The open outer side of a robot's upper arm has to be closed against spatter and fingers, and opened now and then to reach the reducer screws. The arm's milled rim is flat. Its outline has a 79 mm radius round the shoulder axis and 82 mm round the elbow axis, 410 mm above. A 534 mm arc joins them behind, tangent to both, and a hollow 360 mm arc in front, whose centre lies 370 mm ahead of the shoulder axis and 208 mm above it; 6 mm fillets blend that one into the round ends. From the shoulder axis, with x backward, M4 threads lie at (−42, −58), (−28, 60), (−1.5, 192), (−26, 340), (−48, 465), (71, 426), (120, 198) and (70, −11). The screw heads inside stay 6 mm below the rim. No load but a hand's push; 400 a year.

Nothing inside stands above the rim, so a flat sheet will do and needs no forming tool. I laser-cut it from 2 mm 5052-H32, which takes paint well and weighs little on a moving arm.

The outline follows the rim but is set in by 1 mm. A cast edge varies, and a cover cut to the full size would overhang it in places and catch sleeves. The sheet is about 570 mm long and 210 mm wide. Eight 4.5 mm holes give the M4 screws 0.25 mm of play all round, enough for a laser-cut pattern on drilled threads. The edge is broken before painting, since hands meet it.

CAD program (CadQuery, mm):

```python
"""Drive cover."""

import math
import cadquery as cq

X, Y, Z = cq.Vector(1, 0, 0), cq.Vector(0, 1, 0), cq.Vector(0, 0, 1)
ARM_LENGTH = 410
SHEET = 2
CLEAR = {3: 3.4, 4: 4.5, 5: 5.5, 6: 6.6, 8: 9, 12: 14}
ARM_FOOT_R, ARM_HEAD_R = 79, 82
BOW_BACK_R, BOW_FRONT_R, BOW_FRONT_AT = 534, 360, (-370, 208)
FAR_OUT = 135


def meet(a, ra, b, rb):
    """Where two circles cross, to the left of the line from a to b."""
    a, b = cq.Vector(a), cq.Vector(b)
    way = (b - a).normalized()
    reach = (ra**2 - rb**2 + (b - a).Length ** 2) / (2 * (b - a).Length)
    return a + way * reach + Z.cross(way) * math.sqrt(ra**2 - reach**2)


COVER_SCREWS = [(-42, -58), (-28, 60), (-1.5, 192), (-26, 340), (-48, 465), (71, 426), (120, 198), (70, -11)]
BOW_CENTRE = meet((0, 0), BOW_BACK_R - ARM_FOOT_R, (0, ARM_LENGTH), BOW_BACK_R - ARM_HEAD_R)


def arm_plate(y, thickness, inset=0):
    """Two round ends, joined by a bow that is tangent to them behind and hollow in front."""
    foot, head = cq.Vector(0, 0), cq.Vector(0, ARM_LENGTH)
    r1, r2, front = ARM_FOOT_R - inset, ARM_HEAD_R - inset, BOW_FRONT_R + inset
    low, high = foot + (foot - BOW_CENTRE).normalized() * r1, head + (head - BOW_CENTRE).normalized() * r2
    throat, chin = meet(BOW_FRONT_AT, front, foot, r1), meet(head, r2, BOW_FRONT_AT, front)
    throat_edge, chin_edge = [
        cq.selectors.NearestToPointSelector((p.x, y + thickness / 2, p.y)) for p in (throat, chin)
    ]
    return (
        cq.Workplane("XZ", origin=(0, y + thickness, 0))
        .moveTo(low.x, low.y)
        .threePointArc(BOW_CENTRE + X * (BOW_BACK_R - inset), high)
        .threePointArc(head + Y * r2, chin)
        .threePointArc(cq.Vector(BOW_FRONT_AT) + X * front, throat)
        .threePointArc(foot - Y * r1, low)
        .close()
        .extrude(thickness)
        .edges(throat_edge + chin_edge)
        .fillet(6)
    )


cover = (
    arm_plate(FAR_OUT, SHEET, inset=1)
    .faces("<Y")
    .workplane(origin=(0, 0, 0))
    .pushPoints(COVER_SCREWS)
    .hole(CLEAR[4])
)

result = cover
```
